- Job: props up the deck's inner rim along one side of a transfer cart's V-shaped cut-out, and lets gas out of the battery bay.
- Datum: x from the cart's closed side, y from its centreline.
- Deck edge: from (700, 0) on R600 about (1300, 0); then R3,300 about (3141, -1975), from a slope of 43 degrees to 13; then straight to an end plate at x 3,483. The rim may overhang by 60 at most.
- Below, 82.55 under the deck: a flat shelf as far as x 1,154, then a ledge that reaches from 12 to 75 behind the deck's edge. Leave 10 of the ledge free at the back for a weld. The ledge is 7.94 thick; the deck, 9.53 thick, is welded to the part too.
- Load: 29.4 kN downward, spread over the stretch from x 1,154 to 1,771. That is 715 along the curve, held only at its ends.
- Venting: at least 85 cm² in that stretch, where no load can cover it.
- The laser's table is 3.0 m long.
- 40 a year, indoors.

The part is a long, narrow wall that follows two curves. Its developed length is about 3.4 m, too long for the laser, so I take S235 flat bar of 82.55 x 7.94. Its width already matches the gap. Standing on edge, it rolls the easy way to both radii.

Its front face stands 55 behind the deck's edge, which leaves 12 of ledge behind it for the weld.

The vents are twenty drilled holes of 25, in two rows of ten: 98 cm², under the overhanging rim. The rows are 44 apart, and the holes about 59 apart along the bar. The weakest section runs through a pair of holes, where 32.5 of the height is left. At the end of the bay it carries 14.7 kN: 14,700 / (32.5 x 7.94) = 57 MPa in shear, which mild steel takes easily.

In bending the bar alone would fail. The moment is 29,400 x 715 / 8 = 2.63 million N mm, and through a pair of holes near midspan the bar's section modulus is only 3,860 mm³: 680 MPa. Welded to deck and ledge, it is the web between two flanges whose middles lie 91.3 apart. Each flange then takes 2,630,000 / 91.3 = 28.8 kN, which is 58 MPa in the ledge's 63 x 7.94. So both welds must run the whole length of this stretch; tacks won't do.

The bar is painted with the welded frame.

CAD program (CadQuery, mm):

```python
"""Kerb. Flat bar on edge, which carries the deck's rim on the ledge."""

from math import cos, radians, sin
import cadquery as cq

T_SKIRT = 4.76
LENGTH = 3500
OVERHANG = 12
TIP_X = LENGTH - OVERHANG
NOSE_X, NOSE_R, BLEND_ANGLE, FLANK_R, FLARE = 700, 600, 43, 3300, 13
KERB_SETBACK = 55
KERB_T = 7.938
KERB_H = 82.55
GAS_HOLE_D, GAS_ROW_PITCH, GAS_SLOPES = 25, 44, range(26, 36)  # 98 cm2 a battery bay


def on_arc(centre, radius, slope):
    """The point of the cut-out's edge at which it runs at that angle to x."""
    return centre[0] - radius * sin(radians(slope)), centre[1] + radius * cos(radians(slope))


def on_flank(setback, run):
    x, y = on_arc(FLANK_CENTRE, FLANK_R + setback, FLARE)
    return x + run * cos(radians(FLARE)), y + run * sin(radians(FLARE))


def run_to_tip(setback):
    return (TIP_X - T_SKIRT - on_flank(setback, 0)[0]) / cos(radians(FLARE))


def on_wall(setback, slope):
    """A plane that looks into the cut-out, on the wide arc."""
    x, y = on_arc(FLANK_CENTRE, FLANK_R + setback, slope)
    c, s = cos(radians(slope)), sin(radians(slope))
    return cq.Plane(origin=(x, y, 0), xDir=(c, s, 0), normal=(s, -c, 0))


NOSE_CENTRE = (NOSE_X + NOSE_R, 0)
FLANK_CENTRE = on_arc(NOSE_CENTRE, NOSE_R - FLANK_R, BLEND_ANGLE)

run = run_to_tip(KERB_SETBACK)
inner, outer = KERB_SETBACK, KERB_SETBACK + KERB_T
nose_mid, flank_mid = (90 + BLEND_ANGLE) / 2, (BLEND_ANGLE + FLARE) / 2

kerb = (
    cq.Workplane("XY")
    .moveTo(*on_arc(NOSE_CENTRE, NOSE_R + inner, 90))
    .threePointArc(
        on_arc(NOSE_CENTRE, NOSE_R + inner, nose_mid),
        on_arc(NOSE_CENTRE, NOSE_R + inner, BLEND_ANGLE),
    )
    .threePointArc(on_arc(FLANK_CENTRE, FLANK_R + inner, flank_mid), on_flank(inner, 0))
    .lineTo(*on_flank(inner, run))
    .lineTo(*on_flank(outer, run))
    .lineTo(*on_flank(outer, 0))
    .threePointArc(
        on_arc(FLANK_CENTRE, FLANK_R + outer, flank_mid),
        on_arc(NOSE_CENTRE, NOSE_R + outer, BLEND_ANGLE),
    )
    .threePointArc(
        on_arc(NOSE_CENTRE, NOSE_R + outer, nose_mid),
        on_arc(NOSE_CENTRE, NOSE_R + outer, 90),
    )
    .close()
    .extrude(KERB_H / 2, both=True)
)

for slope in GAS_SLOPES:  # the battery's gas leaves here, under the deck's rim, where no load can cover it
    gas_holes = (
        cq.Workplane(on_wall(KERB_SETBACK, slope))
        .workplane(offset=-2 * KERB_T)
        .rarray(1, GAS_ROW_PITCH, 1, 2)
        .circle(GAS_HOLE_D / 2)
        .extrude(4 * KERB_T)
    )
    kerb = kerb.cut(gas_holes)

result = kerb
```
